- Top cover of a hollow, folding rotor arm. Datum: the hinge axis at the arm's foot; x toward the rotor, z up, mm. One shape must serve left and right arms.
- Hinge post: 12.6 across. The cover's top face there is at z 11.2. A sprung plunger, 2.6 across with a 45° tip, slides on it at radius 8. With the arm at its two stops it stands at 120° and 240° from x, and must still press the arm on there.
- Floor piece: fits inside the cover, z 1.8 to 2.7. Four 1.4 screws come up through it at (13.5, ±6.1) and (78.6, ±6.1), in bosses that end at z 3.9. It has the lower halves of the motor's saddles: at x 59 up to z 5.55, and at x 75.3, across the whole arm, up to z 5.7. Windows behind and under the motor let the air out.
- Motor: can 8.5 x 20 along x, axis z 5.75, front end x 76.4. It gets warm and needs air.
- Rotor bearing: 4 across, 2 high, at x 88, z 11.4 to 13.4. It pushes up with 0.6 N.
- Gear under the bearing: 18 across; keep grit off it.
- Rotor hub: underside z 14.55.
- 400,000 a year, for outdoor use.

Warmth and knocks point to polypropylene, moulded with 0.8 mm walls. The arm is 19.2 mm wide with a crowned top, and ends in a round pod of 22 mm over the gear.

Air comes in by 36 holes of 1.1 mm over and behind the motor, formed by pins of the mould. That would let dust to the gear, so the front saddle at x 75.3 spans the whole arm as a bulkhead. It and a second saddle at x 59 are bored 8.46 mm and clamp the can.

The bearing presses into a 3.96 mm pocket from below. Lift pushes it against a roof 0.8 mm thick, whose 3 mm opening clears the inner ring. The pod ends at z 14.2, 0.35 mm under the hub.

At the hinge the plate is bored 12.8 mm and has two dimples at 116.5° and 243.5°, 3.5° beyond the plunger's places at the stops, so that their flanks press the arm on. They are mirrored about the arm's centreline so that either hand can use them. Four ribs stand behind the plunger's track, where a 0.8 mm plate alone would give.

CAD program (build123d, mm):

```python
"""Upper arm shell."""

import math
from functools import cache
from build123d import *

UP = (Align.CENTER, Align.CENTER, Align.MIN)
SIDES = (1, -1)
WALL = 0.8
ABS_WALL, PP_WALL = 0.9, 0.72
DRAFT = 0.75
PLAY = 0.1
GRIP = 0.04  # interference of pressed seats
LEAD_IN = 0.3
PILOT = 1.1
BOSS = 3.0
FOLD = 120
BARREL_R = 11.1
POST_D = 12.6
POST_PLAY = 0.2
DETENT_R = 8
PLUNGER_TIP = 0.7
DIMPLE = 0.6
DETENT_TURN = 180 + FOLD / 2  # the plunger's place, in degrees from the open arm's x, counted the way the arm folds
DIMPLE_LEAD = 3.5  # degrees: at either stop the plunger is still on its dimple's flank, and presses the arm on
ARM_L, ARM_W = 88, 19.2
ROOT_H, RIM, SHOULDER, CROWN, ARM_EDGE_R, ARM_BLEND_R = 11.2, 1.8, 8.8, 11, 1, 0.7
ARM_FLOOR = RIM + ABS_WALL
ROOT_RIB_ANGLES = (100, 140, 220, 260)  # they tie the root's two plates together along the plunger's track
POD_R, POD_H, POD_DOME, POD_NECK_R, POD_TOP = 11, 12.4, 13.5, 3.2, 14.2
VENT_D, VENT_PITCH, VENT_ROW = 1.1, 4, 2.8
VENT_ROWS = [(0, 46, 8), (1, 48, 7), (-1, 48, 7), (2, 50, 7), (-2, 50, 7)]  # row, first hole, holes
ARM_SCREWS = [(x, side * 6.1) for x in (13.5, 78.6) for side in SIDES]
ARM_SCREW_SEAT = RIM + 1.2
MOTOR_D = 8.5
MOTOR_L = 20
MOTOR_X, MOTOR_Z, SADDLE_X, BULKHEAD_X = 76.4, 5.75, 59, 75.3
COLLAR_H = 2
BEARING_D = 4
BEARING_W = 2
INNER_RING_D = 2.3
UPPER_BEARING_Z = POD_TOP - WALL - BEARING_W


def tan(degrees):
    return math.tan(math.radians(degrees))


def polar(radius, degrees):
    return radius * math.cos(math.radians(degrees)), radius * math.sin(math.radians(degrees))


def pin(at, d, root, tip, mode=Mode.ADD, taper=DRAFT):
    """A round boss or cored hole along z, d across at its tip and wider toward its root."""
    radii = (d / 2 + abs(tip - root) * tan(taper), d / 2)
    with Locations((*at, min(root, tip))):
        if taper:
            Cone(*(radii if tip > root else radii[::-1]), abs(tip - root), align=UP, mode=mode)
        else:
            Cylinder(d / 2, abs(tip - root), align=UP, mode=mode)


def rib(at, size, root, tip, angle=0, mode=Mode.ADD):
    """A rib or cored pocket along z, of that size (x, y) at its tip and wider toward its root."""
    more = 2 * abs(tip - root) * tan(DRAFT)
    with BuildPart(mode=Mode.PRIVATE) as wedge:
        with BuildSketch():
            Rectangle(size[0] + more, size[1] + more)
        extrude(amount=abs(tip - root), taper=DRAFT)
    add(Plane((*at, root), x_dir=(*polar(1, angle), 0), z_dir=(0, 0, tip - root)) * wedge.part, mode=mode)


def lead_in(at, d, mouth, inward, size=LEAD_IN):
    """The chamfer at the mouth of a hole along z; inward is 1 if the hole runs up from there."""
    pin(at, d - 2 * size, mouth, mouth + inward * 2 * size, Mode.SUBTRACT, taper=45)


@cache
def arm_skin(inset=0):
    """An arm's outside from root to gear pod, or what lies so far within it."""
    half, lean = ARM_W / 2 - inset, tan(1)
    crown_r = ((ARM_W / 2) ** 2 + (CROWN - SHOULDER) ** 2) / (2 * (CROWN - SHOULDER))
    foot = 0 if inset else RIM
    with BuildPart() as skin:
        with BuildSketch(Plane.YZ) as section:
            Polygon((-half, foot), (half, foot), (half - lean * ROOT_H, ROOT_H + foot), (lean * ROOT_H - half, ROOT_H + foot), align=None)
            with Locations(Location((0, CROWN - crown_r), -90)):
                Circle(crown_r - inset, mode=Mode.INTERSECT)
            fillet(section.vertices().group_by(Axis.Y)[-1], max(ARM_EDGE_R - inset, 0.2))
        extrude(amount=ARM_L)
        pin((0, 0), 2 * (BARREL_R - inset - lean * POD_H), 0, POD_H, taper=1)
        with BuildSketch(Plane.XZ.shift_origin((ARM_L, 0, 0))) as pod:
            edge = (POD_R - inset - lean * (POD_H - RIM), POD_H - inset)
            with BuildLine():
                Polyline((POD_NECK_R, POD_DOME - inset), (0, POD_DOME - inset), (0, foot), (POD_R - inset, foot), edge)
                SagittaArc(edge, (POD_NECK_R, POD_DOME - inset), -0.3)
            make_face()
            if not inset:
                fillet(pod.vertices().sort_by(Axis.X)[-2], ARM_BLEND_R)
        revolve(axis=Axis((ARM_L, 0, 0), (0, 0, 1)))
        if not inset:  # the crown and the flanks blend into barrel and pod
            fillet(skin.edges().filter_by(GeomType.BSPLINE), ARM_BLEND_R)
        pin((0, 0), 3 * BARREL_R, POD_TOP, ROOT_H - inset, Mode.SUBTRACT, taper=0)
    return skin.part


def root_bore(face, inward, thickness):
    """The bore for the hinge post through a plate of the root, and two dimples for the plunger. Left and right arms use them the other way round."""
    pin((0, 0), POST_D + POST_PLAY, face, face + inward * COLLAR_H, Mode.SUBTRACT, taper=0)
    lead_in((0, 0), POST_D + POST_PLAY, face, inward, 0.2)
    throat = PLUNGER_TIP + 4 * DETENT_R * math.sin(math.radians(DIMPLE_LEAD / 2))
    for side in SIDES:
        at = polar(DETENT_R, side * (DETENT_TURN + DIMPLE_LEAD))
        pin(at, throat - 2 * PLAY, face, face + inward * (DIMPLE + PLAY), Mode.SUBTRACT, taper=45)
        pin(at, throat - 2 * PLAY, face, face + inward * thickness, Mode.SUBTRACT, taper=0)


def motor_room(d, start, end, mode=Mode.SUBTRACT):
    with Locations(Location((start, 0, MOTOR_Z), (0, 90, 0))):
        Cylinder(d / 2, end - start, align=UP, mode=mode)


def vent_holes():
    return [(first + k * VENT_PITCH, row * VENT_ROW) for row, first, holes in VENT_ROWS for k in range(holes)]


POD = (ARM_L, 0)
SADDLE_W = MOTOR_D + 2.4


@cache
def make_upper_arm_shell():
    with BuildPart() as fittings:
        rib((SADDLE_X, 0), (PP_WALL, SADDLE_W), CROWN, MOTOR_Z + 0.2)
        rib((BULKHEAD_X, 0), (PP_WALL, ARM_W), CROWN, MOTOR_Z + PLAY / 2)  # the front saddle shuts the gears off from the vents
        motor_room(MOTOR_D - GRIP, MOTOR_X - MOTOR_L, MOTOR_X)
        for x, y in ARM_SCREWS:
            pin((x, y), BOSS, POD_TOP, ARM_SCREW_SEAT + ABS_WALL)
            rib((x, math.copysign(ARM_W / 2 - 1.2, y)), (WALL, 2), POD_TOP, ARM_SCREW_SEAT + ABS_WALL + 0.4)
            pin((x, y), PILOT, RIM, SHOULDER, Mode.SUBTRACT, taper=0)
        pin(POD, BEARING_D + 2 * WALL, POD_TOP, UPPER_BEARING_Z)
        start = (POST_D + POST_PLAY) / 2 + ABS_WALL + 0.3
        for angle in ROOT_RIB_ANGLES:
            rib(polar((start + BARREL_R) / 2, angle), (BARREL_R - start, PP_WALL), ROOT_H, ARM_FLOOR, angle)
    with BuildPart() as room:
        add(arm_skin(WALL))
        add(fittings.part, mode=Mode.SUBTRACT)
    with BuildPart() as shell:
        add(arm_skin())
        pin(POD, 2 * POD_NECK_R - 0.6, POD_DOME, POD_TOP, taper=12)
        add(room.part, mode=Mode.SUBTRACT)
        pin(POD, BEARING_D - GRIP, UPPER_BEARING_Z, UPPER_BEARING_Z + BEARING_W, Mode.SUBTRACT, taper=0)
        lead_in(POD, BEARING_D - GRIP, UPPER_BEARING_Z, 1)
        pin(POD, INNER_RING_D + 0.7, UPPER_BEARING_Z, POD_TOP, Mode.SUBTRACT, taper=0)
        root_bore(ROOT_H, -1, WALL)
        with Locations(*[(x, y, SHOULDER) for x, y in vent_holes()]):
            Cylinder(VENT_D / 2, CROWN, align=UP, mode=Mode.SUBTRACT)
    return shell.part


result = make_upper_arm_shell()
```
